- Place: on the 35 mm drive axle of a rail vehicle's carriage, three to an axle and two axles to a vehicle. 360 a year.
- Two of them keep the wheel central. Between each wheel face and the next bearing's inner ring there are nominally 10 mm, but welded frames vary, so shims, nominally 1 mm, are chosen to suit each one.
- The third fills 9 mm between a bearing's inner ring and a gearbox's hollow shaft.
- The bearing's inner ring is 46.1 mm outside; the hollow shaft is 50 mm.
- Keys in the axle end short of all three places.
- Load: an M12 screw in each axle end clamps the whole row, with up to 40 kN.
- All turn with the axle, at 229 rpm.

One length can serve all three places. At 9 mm it fills the gearbox gap exactly, and at the wheel it leaves nominally 1 mm for shims. The gap is measured on each welded frame and their thickness chosen to fill it, in tenths; 1 mm shims alone would leave up to half a millimetre for the screws to pull out of the bearings. A longer wheel spacer would have to be machined to suit every carriage.

The ring is 45 mm outside, just under the bearing's inner ring, so it touches nothing that stands still. The bore is 35.3 mm and slides over the axle by hand. Inside the edge chamfers that leaves 542 mm² of face, and 40 kN gives 74 MPa, well within S235.

I turn it from tube, because the two end faces must be flat and parallel or the clamped row would bend the axle. The outer edges have 0.5 mm chamfers. Zinc plating keeps rust off.

The model, in CadQuery:

```python
"""Axle spacer."""

import cadquery as cq

SHAFT_D = 35
SPACER_D = 45
SPACER_L = 9


def sleeve(bore, outside, length, edge=0.5):
    return (
        cq.Workplane("XY")
        .circle(outside / 2)
        .extrude(length)
        .faces("<Z or >Z")
        .edges()
        .chamfer(edge)
        .cut(cq.Workplane("XY").circle(bore / 2).extrude(length))
    )


result = sleeve(SHAFT_D + 0.3, SPACER_D, SPACER_L)
```
